On a packing robot, a protective hose with six thin air tubes ends above an open pipe: once on a fixed mast, once on a turning shaft. The tubes must run on freely from hose to pipe, while the hose itself is held.

The pipe's axis is the datum.

- Below: a round flange, 54 mm across, with four M3 threads on a 48 mm circle at 45°. On the mast this part stands on it. On the shaft it is 8.4 mm thick and lies inside this part, on top of its lower end; there it houses a 42 mm bearing ring, which this part must retain from below. A 33.6 mm snap ring passes through.
- Above: a hose gland with an M32 thread, 10 long, a 4 mm lock nut, and 36 mm hexagons on both.
- The shaft's head stands 25 mm up inside, and the tubes need at least 40 mm free above it.
- On the shaft, all must turn within 44 mm radius.
- Hose pull: 10 N sideways, 38 mm above the part.

1,600 a year; dry hall.

The bracket is a C of 1.9 mm DC01 sheet, laser-cut, bent twice and zinc-plated. Its open side lets a fitter reach the tubes and the nut.

It is 84 mm high. Below the gland's thread, 49 mm stay free over the shaft's head. Both flanges are 54 mm wide with round ends, and the web stands 31.5 mm from the axis, so the farthest corner turns at 41.5 mm.

The lower eye is 39 mm: small enough to hold the 42 mm bearing ring, large enough for the snap ring. The upper hole is 32.4 mm for the gland. The four 3.4 mm holes go through both flanges, because on the mast the upper ones pass the key to the screws, just outside the hexagon's corners.

The hose's 10 N acts 122 mm above the lower flange. At the screws, where 28 mm of width remain, that gives about 72 MPa.

CAD program (FreeCAD, mm):

```python
"""Hose bracket. A bent C that holds a gland over the open end of the mast or the quill. The upper small holes pass the key to the screws."""

import FreeCAD as App
import Part
from FreeCAD import Vector
from math import cos, radians, sin

CLEAR = {3: 3.4, 4: 4.5, 5: 5.5, 6: 6.6, 8: 9, 10: 11, 16: 18}
SHEET = 1.9


class BRACKET:
    wide = 54
    high = 84
    web = 31.5
    r = 2
    eye = 39
    circle = 48


GLAND = 32
GLAND_PLAY = 0.4


def polar(r, angle):
    return r * cos(radians(angle)), r * sin(radians(angle))


def bolt_circle(d, count, start=0, x=0):
    return [(x + u, v) for u, v in (polar(d / 2, start + 360 * k / count) for k in range(count))]


def rod(d, z0, z1, places=((0, 0),)):
    """Cylinders from z0 to z1."""
    return [Part.makeCylinder(d / 2, z1 - z0, Vector(x, y, z0)) for x, y in places]


def bullet(r, length):
    """A half circle about the origin with straight sides that run to x = length."""
    sides = Part.makePolygon([Vector(0, r, 0), Vector(length, r, 0), Vector(length, -r, 0), Vector(0, -r, 0)])
    nose = Part.Arc(Vector(0, -r, 0), Vector(r, 0, 0), Vector(0, r, 0)).toShape()
    return Part.Face(Part.Wire(sides.Edges + [nose]))


BRACKET_SCREWS = bolt_circle(BRACKET.circle, 4, 45)

t, web, high, r = SHEET, -BRACKET.web, BRACKET.high, BRACKET.wide / 2

# The bent sheet, 1 mm oversize at its free edges
end = r + 1
points = [(end, 0), (web, 0), (web, high), (end, high), (end, high - t), (web + t, high - t), (web + t, t), (end, t)]
profile = Part.makePolygon([Vector(x, -end, z) for x, z in points + points[:1]])
part = Part.Face(profile).extrude(Vector(0, 2 * end, 0))
for x, bend in ((web, BRACKET.r + t), (web + t, BRACKET.r)):
    edges = [e for e in part.Edges if abs(e.CenterOfMass.x - x) < 0.01 and abs(e.CenterOfMass.y) < 0.01]
    part = part.makeFillet(bend, edges)

# Trim the sheet to its rounded outline
trim = bullet(r, web - 1).extrude(Vector(0, 0, high + 2))
trim.translate(Vector(0, 0, -1))
part = part.common(trim)

part = part.cut(rod(BRACKET.eye, 0, t))
part = part.cut(rod(GLAND + GLAND_PLAY, high - t, high))
part = part.cut(rod(CLEAR[3], 0, high, BRACKET_SCREWS))

result = part.removeSplitter()
Part.show(result)
```
